This is the turning arm body of a hand bender. Zero is its lower sliding face, on the pivot axis.

It turns on 57 loose needles, 3.175 x 15.88 mm, round a 54.8 mm hub, between a table and a 76.2 mm flange 16.1 mm apart. The flange's top is at 28.8 mm. Stops on the table, 6 mm high, reach in to 51 mm radius and must catch the arm.

A tool holder 34 mm wide slides radially on top, at 28.5 mm, guided by a tongue 9.92 mm wide and 5.5 mm deep. Its M6 bolt reaches 18.5 mm below that face, stands 81 mm behind the tool's axis and has 16 mm of slot each way. The tool's axis must go from 10 to 80 mm radius.

A handle bar, 25 mm wide, lies underneath with its top at 1.5 mm, on two M6 screws at 96 and 176 mm radius, entering 10 mm. The near side of a stud is at 205 mm.

Tool thrust is 2750 N outwards, at 35 mm height. Provide for an M6 grease nipple and an 81 x 22 mm nameplate. Yearly need: 300.

One piece has to be both a bearing race and a long beam, so I cast it in 42CrMo4, which can be quenched and tempered and then induction hardened in the bore. Sand casting suits 300 a year, and the sides have 1.5 degrees of draft.

The bore is ground to 61.2 mm, which leaves the needles 0.05 mm of play. The ring is 92 mm across and stays inside the stops. Only its two raised faces, 72 mm across and 16 mm apart, are ground to slide, with 0.1 mm of end play.

The beam is 34 mm wide and ends at 191.5 mm, short of the stud. Its flanks meet the stops. The 10 x 8 mm groove leaves 2.5 mm under the tongue. One bolt hole covers 32 mm of the 70 mm travel, so there are three, at 106, 126 and 146 mm. The handle screws have blind threads from below. The grease way enters the bore on the side that the thrust unloads.

CAD program (CadQuery, mm):

```python
"""Paddle."""

from math import cos, radians, sin, sqrt, tan
import cadquery as cq

DRAFT, CORNER_R = 1.5, 4  # of the sand castings
EDGE = 0.5
BORE_D = 61.2
RING_H = 16
RING_D, RING_FOOT, RING_TOP, RING_ROUND, BLEND_R, BLEND_W = 92, 1, 15.5, 4, 45, 29
THRUST_D, LIFT = 72, 1.5  # two raised, ground thrust faces run in grease on the table and under the flange
BEAM_FRONT, BEAM_END, BEAM_W, BEAM_FOOT, BEAM_H = -41.5, -191.5, 34, -2.5, 28.5
GROOVE_W, GROOVE_H = 10, 8
CLAMP_HOLES = [-106, -126, -146]  # the outer two are for large forms
ARM_HOLES, ARM_DEPTH = {-96: 6.1, -176: 6.4}, 15  # place, and size in the handle arm, which the close one locates
NIPPLE_ANGLE, NIPPLE_Z, NIPPLE_DEPTH, GREASE_WAY = 115, 8.5, 11, 2.5  # the grease way enters the unloaded side of the race
LABEL_X = -148
LABEL_Z = 13.5
LABEL_PITCH = 72
DRIVE_D = 2.5
DRIVE_L = 5
LEAN = tan(radians(DRAFT))
LABEL_SEAT = cq.Plane(
    origin=(LABEL_X, -BEAM_W / 2 + (LABEL_Z - BEAM_FOOT) * LEAN, LABEL_Z),
    xDir=(1, 0, 0),
    normal=(0, -cos(radians(DRAFT)), sin(radians(DRAFT))),
)


def paddle_ring():
    """The ring, with the blends that run into the beam."""
    r, w = RING_D / 2, BLEND_W / 2
    # centre of a blend, and the point where it meets the ring
    cy = w + BLEND_R
    cx = -sqrt((r + BLEND_R) ** 2 - cy**2)
    x, y = cx * r / (r + BLEND_R), cy * r / (r + BLEND_R)
    return (
        cq.Workplane("XY", origin=(0, 0, RING_FOOT))
        .moveTo(-RING_D, -w)
        .lineTo(cx, -w)
        .tangentArcPoint((x, -y), relative=False)
        .threePointArc((r, 0), (x, y))
        .tangentArcPoint((cx, w), relative=False)
        .lineTo(-RING_D, w)
        .close()
        .extrude(RING_TOP - RING_FOOT, taper=DRAFT)
        .faces("<Z or >Z")
        .edges()
        .filter(lambda e: e.Center().x > 1 - RING_D)
        .fillet(RING_ROUND)
    )


def paddle_beam(stock=0):
    return (
        cq.Workplane("XY", origin=((BEAM_FRONT + BEAM_END) / 2, 0, BEAM_FOOT))
        .sketch()
        .rect(BEAM_FRONT - BEAM_END, BEAM_W)
        .vertices()
        .fillet(CORNER_R)
        .finalize()
        .extrude(BEAM_H + stock - BEAM_FOOT, taper=DRAFT)
    )


def paddle_casting(stock=0):
    # the seam between ring and beam lies within the box
    seam = cq.selectors.BoxSelector(
        (BEAM_FRONT - 20, -BEAM_W / 2 - 0.5, RING_FOOT - 0.5),
        (BEAM_FRONT + 1, BEAM_W / 2 + 0.5, RING_TOP + 0.5),
        boundingbox=True,
    )
    return paddle_beam(stock).union(paddle_ring()).edges(seam).fillet(3)


above = cq.Workplane("XY", origin=(0, 0, LIFT)).rect(500, 200).extrude(2 * BEAM_H)
thrust = cq.Workplane("XY").circle(THRUST_D / 2).extrude(RING_H).faces("<Z").chamfer(EDGE)
bore = cq.Workplane("XY").circle(BORE_D / 2).extrude(BEAM_H)
groove = (
    cq.Workplane("XY", origin=(BEAM_END - 1, 0, BEAM_H - GROOVE_H))
    .box(BEAM_FRONT - BEAM_END + 2, GROOVE_W, GROOVE_H, centered=(False, True, False))
)
clamp_holes = (
    cq.Workplane("XY")
    .pushPoints([(x, 0) for x in CLAMP_HOLES])
    .circle(3)  # M6
    .extrude(BEAM_H)
)
arm_holes = (
    cq.Workplane("XY", origin=(0, 0, LIFT))
    .pushPoints([(x, 0) for x in ARM_HOLES])
    .circle(3)  # M6
    .extrude(ARM_DEPTH)
)
nipple_seat = cq.Workplane("YZ", origin=(RING_D / 2, 0, NIPPLE_Z))
nipple_hole = (
    nipple_seat.circle(3)  # M6
    .extrude(-NIPPLE_DEPTH, combine=False)
    .union(nipple_seat.circle(GREASE_WAY / 2).extrude(-RING_D / 4, combine=False))
    .rotate((0, 0, 0), (0, 0, 1), NIPPLE_ANGLE)
)
label_holes = (
    cq.Workplane(LABEL_SEAT)
    .rarray(LABEL_PITCH, 1, 2, 1)
    .circle(DRIVE_D / 2)
    .extrude(-(DRIVE_L + 1))
)

result = (
    paddle_casting()
    .intersect(above)
    .union(thrust)
    .cut(bore)
    .cut(groove)
    .cut(clamp_holes)
    .cut(arm_holes)
    .cut(nipple_hole)
    .cut(label_holes)
)
```
